- Turns a tap lever's 25° of lift into 6 mm of valve travel.
- Datum: the axis of a 5 mm pivot pin. The stem is upright when the valve is shut and leans back when open.
- Above: the lever's socket, 10.25 square with 0.6° of draft, covers 18.5 to 31 up. An M5 screw presses from behind, 24 up.
- Round the pivot: a slot 10.2 wide. From 1.5 above the pivot down to 12 below, its ends are 6.5 to 6.6 in front and behind; they are the stops at both ends of the lift.
- Below: a sliding block with a crosswise groove 4.25 wide, from 12.35 to 16.35 down. It moves 3 mm each side of the pivot.
- 100 N on the lever gives 7.5 Nm.
- Damp, up to 60 °C.
- 50,000 a year.

Every feature here can be one outline 10 mm thick, drawn along the pin. That is ideal for pressing from stainless powder and sintering, with only the pin hole reamed afterwards, to 5.03.

- **Foot:** 6 mm in 25° needs a drop of 3 / tan 12.5° = 13.5 mm. The foot is a 4.2 cylinder, so it can roll in the groove, on a 3 mm neck that clears the groove's edges.
- **Stops:** the arm is symmetric about its half-lift position. The rear pad lies flat on the slot's end when shut, the front one when open. They sit 7.3 to 10.3 down, low in the slot, to keep the force to 7450 / 8.8 = 850 N.
- **Strength:** the section at the pin hole sees about 51 MPa.
- **Top:** the front leans 0.6° like the socket's front wall, so the lever seats without rocking. A notch 0.8 deep takes the screw's tip and keeps the lever from lifting off.

The part in CadQuery (millimetres):

```python
"""Stem. Its origin is the pivot. The arm under it is symmetric and hangs plumb at half lift: one pad stops it shut, the other open."""

from math import cos, hypot, radians, sin, tan
import cadquery as cq

FLOOR = 72
LIFT = 25
STROKE = 6
PIVOT_Z = 34.5
SLOT_L = 13
WAIST = 1.5
PAD_Z = (-7.3, -10.3)
PIN_D = 5
PIN_PLAY = 0.03
STEM_W = 10
FOOT_D = 4.2
FOOT_NECK = 3
NOTCH = 0.8
FOOT_DROP = STROKE / 2 / tan(radians(LIFT / 2))
PIVOT = FLOOR + PIVOT_Z  # over the basin
HUB_Z = 112.5
HUB_H = 28
HUB_ROOF = 3
SOCKET_Z = 12.5
GRUB_D = 5
GRUB_Z = 18
STEM_L = HUB_Z + HUB_H - HUB_ROOF - PIVOT  # the lever seats on the stem's end
DRAFT = 0.6


def lean(height):
    """How far a drafted wall leans in over this height."""
    return height * tan(radians(DRAFT))


def turn(x, z, angle):
    """The point turned about the pivot, counterclockwise in the side view."""
    a = radians(angle)
    return x * cos(a) - z * sin(a), x * sin(a) + z * cos(a)


half, socket, arm = STEM_W / 2, HUB_Z + SOCKET_Z - PIVOT, hypot(FOOT_DROP, STROKE / 2)
rear = [turn(-SLOT_L / 2 - lean(WAIST - z), z, LIFT / 2) for z in PAD_Z]
rear += [(-FOOT_NECK / 2, FOOT_D / 2 - arm), (-FOOT_NECK / 2, -arm)]
flanks = [turn(x, z, -LIFT / 2) for x, z in rear + [(-x, z) for x, z in reversed(rear)]]

stem = (
    cq.Workplane("XZ")
    .polyline([(-half, 0), *flanks, (half, 0), (half, socket),
               (half - lean(STEM_L - socket), STEM_L), (-half, STEM_L)])  # the end leans as the lever's socket does
    .close()
    .extrude(half, both=True)
    .edges("|Y").edges(">Z").chamfer(0.8)
)
foot = cq.Workplane("XZ").center(-STROKE / 2, -FOOT_DROP).circle(FOOT_D / 2).extrude(half, both=True)
notch = (  # the grub screw's tip lies in this notch
    cq.Workplane("XZ")
    .center(-half, HUB_Z + GRUB_Z - PIVOT)
    .rect(2 * NOTCH, GRUB_D + 0.8)
    .extrude(half, both=True)
    .edges("|Y").fillet(0.3)
)
pin = cq.Workplane("XZ").circle((PIN_D + PIN_PLAY) / 2).extrude(half, both=True)

result = stem.union(foot).cut(notch).cut(pin)
```
